Please design the closure for a 15 ml centrifuge tube that has a filter insert hanging in it. All heights are from the tube's rim.

The neck has a round thread, 18.8 mm by 2.5 mm pitch, 0.85 mm deep, one start, from 0.3 to 6.6 mm below the rim. The insert's polystyrene flange lies on the rim, is 17 mm across and stands 4 mm above it. Its flat top, between 13.1 and 16.9 mm across, has to be sealed all round, except at a vent groove 0.15 mm deep that must stay open.

Tubes stand at 24 mm pitch in the rack, and the rotor's lid leaves 8 mm above the rim. Gloved hands open the closure in at most three turns and 0.5 N m. The presses run one material at a time, and the price allows no loose seal. Watery samples, 0 to 40 °C, 500,000 a year.

With no loose seal and no second material, the cap must do the sealing itself. HDPE is softer than the polystyrene flange, so a ring bead moulded on the ceiling can yield against it. The bead is 15.6 mm across, 0.8 mm wide at its root and 0.4 mm high, and falls wholly on the flange's flat top. Closed, it is squeezed by 0.04 mm, which leaves the 0.15 mm vent open.

The cap is injection moulded on a core that unscrews. Its bore is 18.8 mm to take the thread, with a mouth flared to 19.8 mm as a lead-in. The skirt reaches 7 mm below the rim, so the thread engages for 2.5 turns.

Outside it is 22.3 mm across, which leaves 1.7 mm between neighbours in the rack. At 13 mm high it stands 6 mm above the rim. Fifty flutes, 0.25 mm deep, give gloves a grip. They follow the skirt's 1.5 degree draft, so the cap leaves the mould freely.

The part in CadQuery (millimetres):

```python
"""Cap, upright; z = 0 is the skirt's lower edge, 7.04 mm below the tube's rim when closed.

TUBE_LENGTH (the rim), THREAD_TOP and CAP_Z are heights from the tube's foot.
"""

import math

import cadquery as cq

TUBE_LENGTH = 116.7
THREAD_D, PITCH, TURNS = 18.8, 2.5, 2.5  # the maker's own round thread, 0.85 deep; the cap's crests, 17.3 across, clear rim and flange
THREAD_TOP = 116.4
CAP_HEIGHT, CAP_D, CAP_DRAFT, CAP_EDGE, SKIRT_EDGE = 13, 22.3, 1.5, 1, 0.4
FLUTES, FLUTE_RADIUS, FLUTE_DEPTH, FLUTE_Z = 50, 0.4, 0.25, 0.8
MOUTH_D, CAP_TOP, CEILING_RADIUS = 19.8, 1.6, 0.6
BEAD_D, BEAD_WIDTH, BEAD_HEIGHT, SQUEEZE = 15.6, 0.8, 0.4, 0.04  # seals on the insert's flange, all but its vent
FLANGE_HEIGHT = 4
CEILING = CAP_HEIGHT - CAP_TOP
CAP_Z = TUBE_LENGTH + FLANGE_HEIGHT - SQUEEZE + BEAD_HEIGHT - CEILING
CAP_THREAD_Z = THREAD_TOP - TURNS * PITCH - CAP_Z


def cap_room():
    """The inside of the cap: a lead-in, the thread, and the ceiling with its sealing bead."""
    bead_tip = BEAD_WIDTH - 2 * BEAD_HEIGHT / math.tan(math.radians(60))
    return (
        cq.Workplane("XZ")
        .moveTo(0, 0)
        .lineTo(MOUTH_D / 2, 0)
        .lineTo(THREAD_D / 2, CAP_THREAD_Z)
        .lineTo(THREAD_D / 2, CEILING - CEILING_RADIUS)
        .tangentArcPoint((-CEILING_RADIUS, CEILING_RADIUS))
        .lineTo((BEAD_D + BEAD_WIDTH) / 2, CEILING)
        .lineTo((BEAD_D + bead_tip) / 2, CEILING - BEAD_HEIGHT)
        .lineTo((BEAD_D - bead_tip) / 2, CEILING - BEAD_HEIGHT)
        .lineTo((BEAD_D - BEAD_WIDTH) / 2, CEILING)
        .lineTo(0, CEILING)
        .close()
        .revolve(360, (0, 0, 0), (0, 1, 0))
    )


cap = (
    cq.Workplane("XY")
    .circle(CAP_D / 2)
    .extrude(CAP_HEIGHT, taper=CAP_DRAFT)
    .faces(">Z")
    .edges()
    .fillet(CAP_EDGE)
    .faces("<Z")
    .edges()
    .fillet(SKIRT_EDGE)
)

# Grip flutes start above a plain band, follow the skirt's draft and run out in the top edge
flute = (
    cq.Workplane("XY")
    .circle(FLUTE_RADIUS)
    .extrude(CAP_HEIGHT)
    .rotate((0, 0, 0), (0, 1, 0), -CAP_DRAFT)
    .val()
)
flutes = (
    cq.Workplane("XY", origin=(0, 0, FLUTE_Z))
    .polarArray(CAP_D / 2 + FLUTE_RADIUS - FLUTE_DEPTH, 180 / FLUTES, 360, FLUTES)
    .eachpoint(lambda loc: flute.moved(loc), True)
)

result = cap.cut(flutes).cut(cap_room())
```
